This cap closes the rear of a 35 mm square motor and takes the thrust of its shaft: 10 N from the tool plus 20 N of bearing preload. All depths run inward from its outer face.

The Ø16 × 5 bearing sits from 1.1 to 6.1 mm; the Ø8 shaft runs out through the cap. The stator's end is at 7 mm, with corners ground to Ø41.99 that must be centred with the bearing. Its windings stand 3 mm high within an octagon 15.75 mm from axis to flat. Four M3 screws on a 26 mm square, heads Ø5.7 × 1.65, must end flush.

On one side a circuit board, 10.4 mm wide, lies at 3 to 4 mm deep and runs from 10.5 to 24.5 mm off the axis. Pulling its plug levers the inner end outward. A plastic cover surrounds it there. The cover's tongue is 13.2 mm wide at the cap's side face, widens inward at 25° to 15.9 mm off the axis, and starts 1.7 mm deep. It goes in from the stator side. Coil wires run over the windings and over the board's back, as near as 2 mm to the outer face, but always more than 12.5 mm off the axis. Yearly need: 5,000.

Thrust, centring and a side opening all meet in one shallow box, which suits a die casting in aluminium A380. The bearing bore, the stack's seat and the Ø42 bore of the corner lugs are machined, because they keep the rotor centred.

The bearing rests on a 1.1 mm lip round a Ø13 hole. A boss that ends at 6.5 mm supports its full width.

Counterbores 1.7 mm deep sink the screw heads. They would cut through the 1.6 mm floor, so a Ø8.2 boss rises to 3 mm under each and leaves 1.3 mm below the head.

The side wall has a dovetail notch, 13.4 mm wide at the outside with 25° flanks. It gives the tongue 0.1 mm a side. It is open toward the stator, which then shuts the cover in. A 2 mm rib ends 0.15 mm short of the board and backs its inner end when the plug is pulled. It reaches only 12 mm off the axis, so it stays clear of the coil wires, which pass 0.4 mm above the floor. The pocket has 2° draft.

CAD program (CadQuery, mm):

```python
"""Rear cap."""

import math
import cadquery as cq

FRAME = 35
CAP_H = 7  # outer face to the seat of the stack
CAP_CORNER = 2.2
CAP_EDGE = 0.3
CAP_DRAFT = 1
CORE_DRAFT = 2
CAP_FLOOR = 1.6
CAP_POCKET = 16  # octagon round the end windings, axis to flat
CAST_R = 0.8
LUG_H = 2
LUG_GAP = 24.6
REGISTER_D = 42  # the lugs centre each cap on the corners of the stack
PILOT_H = 2
BOLT_SQUARE = 26  # NEMA 14 face, four M3
LIP_BORE = 13
REAR_LIP = 1.1
BOSS_D, FRONT_BOSS_H, REAR_BOSS_H = 19.6, 6, 6.5  # round each bearing
LEAD_IN = 0.3
M3_CLEAR = 3.4
COUNTERBORE_D, COUNTERBORE_H = 6.1, 1.7
SCREW_BOSS_D, SCREW_BOSS_H = 8.2, 3
REST_W, REST_OUT, REST_PLAY = 2, 12, 0.15  # rib that backs the board when the plug is pulled
DOVETAIL_MOUTH, DOVETAIL_ANGLE, DOVETAIL_IN = 13.4, 25, 13.6  # notch for the outlet cover
SHEET = 0.5
STATOR_SHEETS = 62
STACK = STATOR_SHEETS * SHEET  # the die gauges the strip, and adds or drops a sheet to hold this within 0.25
MOTOR_L = STACK + 2 * CAP_H
POLES = 8
POLE_ANGLE = 360 / POLES
FORMER_H = 3
BOARD_T = 1
BEARING_D = 16
STACK_AT = -CAP_H - STACK
BOARD_AT = STACK_AT - FORMER_H - BOARD_T
EDGE = 0.2


def tan(degrees):
    return math.tan(math.radians(degrees))


def cos(degrees):
    return math.cos(math.radians(degrees))


def half_section(*corners):
    """The section of a round piece through corners (diameter, z)."""
    return cq.Workplane("XZ").polyline([(d / 2, z) for d, z in corners]).close()


def drafted(outline, low, high, draft):
    """A block between two heights; outline(inset) gives its corners, with no inset at the top."""
    sections = [
        cq.Wire.makePolygon([cq.Vector(x, y, z) for x, y in outline((high - z) * tan(draft))], close=True)
        for z in (low, high)
    ]
    return cq.Workplane(obj=cq.Solid.makeLoft(sections, True))


def floor_boss(d, top):
    """A drafted round boss on the floor of the cap."""
    h = top - CAP_FLOOR
    return cq.Solid.makeCone(d / 2, d / 2 - h * tan(CORE_DRAFT), h, cq.Vector(0, 0, CAP_FLOOR))


BOLTS = [(x * BOLT_SQUARE / 2, y * BOLT_SQUARE / 2) for x, y in ((1, 1), (-1, 1), (-1, -1), (1, -1))]


def at_bolts(shape):
    return cq.Workplane("XY").pushPoints(BOLTS).eachpoint(lambda loc: shape.moved(loc))


def cap_outline(inset=0):
    a = FRAME / 2 - inset
    b = FRAME / 2 - CAP_CORNER - inset * (math.sqrt(2) - 1)
    return [(a, -b), (a, b), (b, a), (-b, a), (-a, b), (-a, -b), (-b, -a), (b, -a)]


def cap_block():
    return drafted(cap_outline, 0, CAP_H, CAP_DRAFT).faces("<Z").edges().chamfer(CAP_EDGE)


def pocket_outline(inset=0):
    radius = (CAP_POCKET + tan(CORE_DRAFT) - inset) / cos(POLE_ANGLE / 2)
    angles = [math.radians((i + 0.5) * POLE_ANGLE) for i in range(POLES)]
    return [(radius * math.cos(a), radius * math.sin(a)) for a in angles]


def rest_outline(z, inset=0):
    r = REST_W / 2 - inset
    x = REST_OUT - REST_W / 2
    return (
        cq.Workplane("XY", origin=(0, 0, z))
        .moveTo(0, -r)
        .lineTo(x, -r)
        .threePointArc((x + r, 0), (x, r))
        .lineTo(0, r)
        .close()
        .val()
    )


def board_rest():
    top = BOARD_AT + MOTOR_L - REST_PLAY
    sections = [rest_outline(CAP_FLOOR), rest_outline(top, (top - CAP_FLOOR) * tan(CORE_DRAFT))]
    return cq.Workplane(obj=cq.Solid.makeLoft(sections, True))


def cap_blank(rear=False):
    """A drafted block with four lugs, a pocket for the end windings and a bearing boss; rear adds the screw bosses and the board's rib."""
    top = CAP_H + LUG_H
    seat = cq.Workplane("XY", origin=(0, 0, CAP_H))
    register = half_section(
        (0, CAP_H), (REGISTER_D, CAP_H), (REGISTER_D, top - LEAD_IN), (REGISTER_D + 2 * LEAD_IN, top), (0, top)
    ).revolve(360, (0, 0, 0), (0, 1, 0))
    cap = (
        cap_block()
        .union(seat.polyline(cap_outline()).close().extrude(LUG_H))
        .cut(register)
        .cut(cq.Workplane("XY", origin=(0, 0, CAP_H)).rect(2 * FRAME, LUG_GAP).extrude(LUG_H))
        .cut(cq.Workplane("XY", origin=(0, 0, CAP_H)).rect(LUG_GAP, 2 * FRAME).extrude(LUG_H))
        .cut(drafted(pocket_outline, CAP_FLOOR, CAP_H + 1, CORE_DRAFT))
        .union(cq.Workplane(obj=floor_boss(BOSS_D, REAR_BOSS_H if rear else FRONT_BOSS_H)))
    )
    if rear:
        cap = cap.union(at_bolts(floor_boss(SCREW_BOSS_D, SCREW_BOSS_H))).union(board_rest())
    return cap.edges(
        cq.selectors.BoxSelector((-FRAME, -FRAME, CAP_FLOOR - 0.01), (FRAME, FRAME, CAP_FLOOR + 0.01))
    ).fillet(CAST_R)


def bearing_seat(floor, top):
    """The H7 bore for a 688 outer ring with its lead-in, and the hole through the lip below it."""
    return half_section((0, -PILOT_H), (LIP_BORE, -PILOT_H), (LIP_BORE, floor), (BEARING_D, floor), (BEARING_D, top - LEAD_IN),
                        (BEARING_D + 2 * LEAD_IN, top), (0, top)).revolve(360, (0, 0, 0), (0, 1, 0))


def dovetail(inset=0):
    """The notch in the rear cap's wall, at the seat of the stack."""
    inner, outer = DOVETAIL_IN + inset, FRAME / 2 + 1 - inset
    half = lambda x: DOVETAIL_MOUTH / 2 + (FRAME / 2 - x) * tan(DOVETAIL_ANGLE) - inset / cos(DOVETAIL_ANGLE)
    return [(inner, -half(inner)), (outer, -half(outer)), (outer, half(outer)), (inner, half(inner))]


def counterbores():
    r = COUNTERBORE_D / 2
    pin = (
        cq.Workplane(obj=cq.Solid.makeCone(r + COUNTERBORE_H * tan(CORE_DRAFT), r, COUNTERBORE_H))
        .faces(">Z")
        .edges()
        .fillet(EDGE)
    )
    return at_bolts(pin.val())


def rear_cap_blank():
    return (
        cap_blank(rear=True)
        .cut(drafted(dovetail, CAP_FLOOR, CAP_H, CAP_DRAFT))
        .cut(counterbores())
    )


result = (
    rear_cap_blank()
    .cut(bearing_seat(REAR_LIP, REAR_BOSS_H))
    .cut(cq.Workplane("XY").pushPoints(BOLTS).circle(M3_CLEAR / 2).extrude(CAP_H + LUG_H))
)
```
